Between a robot foot and its flat bottom cover, 500 times a year, a seal must keep out dust and splashing water indoors. It sits in a ring-shaped seat from 104 to 111 mm diameter, though between the foot's four screw ribs the seat's face starts only at 105.5 mm, where the foot's hollow ends. Metal stops hold the two faces 1.7 mm apart once the cover is screwed down. The four cover screws are on a 97 mm circle, inside the seat, and can give only a light, uneven pressure; the cover is sometimes taken off for service.

Four screws far apart can't press a solid rubber ring evenly, so the seal has to be soft. Closed-cell foam gives way under little force and doesn't soak up water.

The sheet is 2.5 mm thick. In the 1.7 mm gap it is squeezed by 0.8 / 2.5 = 32 %, which leaves it pressing on both faces even where the cover bows a little. The metal stops prevent it from being crushed.

The ring runs from 104.4 to 110.6 mm, so it drops into its seat with 0.2 mm free at the outer edge, and at the inner edge where the ribs stand. Between the ribs its inner 0.6 mm hangs over the foot's hollow, and the other 2.5 mm of its width does the sealing. The screws lie inside it, and it needs no holes. A steel-rule die cuts it in one stroke.

The part in build123d (millimetres):

```python
"""Foot gasket."""

import functools
import math
from build123d import *

EDGE = 0.5
GASKET_T = 2.5
COVER_D = 111
COVER_SEAT_D = 104
FOOT_GASKET = (COVER_SEAT_D + 0.4, COVER_D - 0.4)


def tan(angle):
    return math.tan(math.radians(angle))


def stepped(start, steps, edge, sign):
    """(r, z) corners of a stepped face from z = start up; a step is (diameter, z of its end), a taper has two diameters."""
    corners, z = [], start
    for d, end in steps:
        first, last = d if isinstance(d, tuple) else (d, d)
        corners += [(first / 2, z), (last / 2, end)]
        z = end
    points = []
    for k, (r, z) in enumerate(corners):
        beside = k + 1 if k % 2 else k - 1
        drop = (r - corners[beside][0]) * sign if 0 <= beside < len(corners) else math.inf
        size = min(edge, 0.4 * drop, abs(z - corners[k ^ 1][1]) / 3)
        if size > 0.05:
            along = (size if k % 2 == 0 else -size)
            taper = (corners[k ^ 1][0] - r) / (corners[k ^ 1][1] - z)
            pair = [(r - sign * size, z), (r + taper * along, z + along)]
            points += pair[::-1] if k % 2 else pair
        elif not points or math.dist(points[-1], (r, z)) > 1e-6:
            points.append((r, z))
    return points


def outside(start, *steps, edge=EDGE):
    return stepped(start, steps, edge, 1)


def inside(start, *steps, edge=EDGE):
    return stepped(start, steps, edge, -1)


def half_section(outer, inner=None):
    """The face to revolve about z. A third number on a corner is the radius of the arc that leads to it."""
    inner = inner or [(0, outer[0][1]), (0, outer[-1][1])]
    corners = [*outer, *inner[::-1]]
    with BuildSketch(Plane.XZ) as section:
        with BuildLine():
            for a, b in zip(corners, corners[1:] + corners[:1]):
                RadiusArc(a[:2], b[:2], b[2]) if len(b) > 2 else Line(a[:2], b[:2])
        make_face()
    return section.sketch


def drill(bores):
    """Cuts the bores in the part that is being built."""
    cutters = []
    for bore in bores:
        r = bore.d / 2
        wide, length = (bore.tap / 2, bore.thread) if bore.tap else (bore.ream / 2, bore.depth - 0.5) if bore.ream else (r, 0)
        mouth = [(bore.sink / 2, 0), (wide, bore.sink / 2 - wide)] if bore.sink else [(wide, 0)]
        step = [(wide, length), (r, length)] if length else []
        point = bore.depth + (0 if bore.flat else r / tan(59))
        cutter = revolved(tuple([(0, 0), *mouth, *step, (r, bore.depth), (0, point)]))
        cutters.append(cutter.moved(Location(Plane(bore.at, z_dir=bore.along))))
    for cutter in cutters:
        add(cutter, mode=Mode.SUBTRACT, clean=False)


@functools.cache
def revolved(corners):
    return Solid.revolve(Face(Wire.make_polygon([(r, 0, z) for r, z in corners])), 360, Axis.Z)


def turned(outline, bores=(), groove=None):
    with BuildPart() as part:
        revolve(half_section(*outline), Axis.Z)
        if groove:
            with BuildSketch(Plane.XZ):
                with Locations((groove.d / 2, groove.start)):
                    Rectangle(groove.d, groove.end - groove.start, align=(Align.MIN, Align.MIN))
            revolve(axis=Axis.Z, mode=Mode.SUBTRACT)
        drill(bores)
    return part.part


def ring(bore_d, outer_d, start, length, edge=0.3):
    return turned((outside(start, (outer_d, start + length), edge=edge), inside(start, (bore_d, start + length), edge=edge)))


result = ring(*FOOT_GASKET, 0, GASKET_T, edge=0)
```
